We need one end retainer for eight places on a palletizing robot: six link pivots and two motor pinions.

- Pivots: it holds bearing inner rings on a 40 mm journal. The ring's face runs from 40 to 46 mm across, and the journal ends 1 mm below it. A closed cap leaves a room 61 across and 10.5 high above the ring.
- Pinions: it holds them on motor shafts of 35 and 22 mm, which end 1 to 2 mm below the seat. On the larger one the seat lies in a recess 48 across and 5 deep. On the smaller one the housing leaves a room 10 high above the seat.
- Every journal and shaft has an M10 thread in its end. The screws go in with an anaerobic compound that locks thread and head.
- The clamping force is about 20 kN, and nothing may work loose.
- 1,200 a year.

A plain disc does all eight jobs, turned from C45 bar, with one hole drilled and countersunk in a jig.

Its diameter is 47 mm. That covers the bearing ring's face and still drops into the 48 mm recess. With its edge chamfered by 0.5 it bears from 40 to 46 mm, so 20 kN gives about 50 MPa on the ring.

The pivot's cap rules out a normal screw head: an M10 cap screw adds 10 mm above the plate. A countersunk screw lies flush, and a thickness of 8 mm takes its cone, 5.7 mm deep, with 2.3 mm of straight hole below. This leaves 2.5 mm under the cap, and 2 mm at the smaller pinion. Since journal and shaft end short of the seat, the plate always clamps the ring or pinion and never the shaft's end. The disc itself locks nothing: the compound on the screw's thread and head keeps it from working loose.

The part in FreeCAD (millimetres):

```python
"""Small plate."""

import FreeCAD as App
import Part
from FreeCAD import Vector

CLEAR = {3: 3.4, 4: 4.5, 5: 5.5, 6: 6.6, 8: 9, 10: 11, 12: 13.5, 16: 17.5, 20: 22}
SUNK_HEAD = 2.24  # times the thread


def countersunk(screw, depth):
    """What a countersunk through hole takes away, from its face at z = 0 downward."""
    d, sink = CLEAR[screw], SUNK_HEAD * screw
    sink_depth = (sink - d) / 2
    drill = Part.makeCylinder(d / 2, depth, Vector(0, 0, -depth))
    head = Part.makeCone(d / 2, sink / 2, sink_depth, Vector(0, 0, -sink_depth))
    return drill.fuse(head)


SHAFT_SCREW = 10
WASHER = 8  # end plates of pins and motor shafts


def end_plate(d):
    plate = Part.makeCylinder(d / 2, WASHER)
    for z, chamfer in [(0, 0.5), (WASHER, 1)]:
        rim = [e for e in plate.Edges if abs(e.CenterOfMass.z - z) < 1e-6]
        plate = plate.makeChamfer(chamfer, rim)
    hole = countersunk(SHAFT_SCREW, WASHER).translated(Vector(0, 0, WASHER))
    return plate.cut(hole).removeSplitter()


result = end_plate(47)
Part.show(result)
```
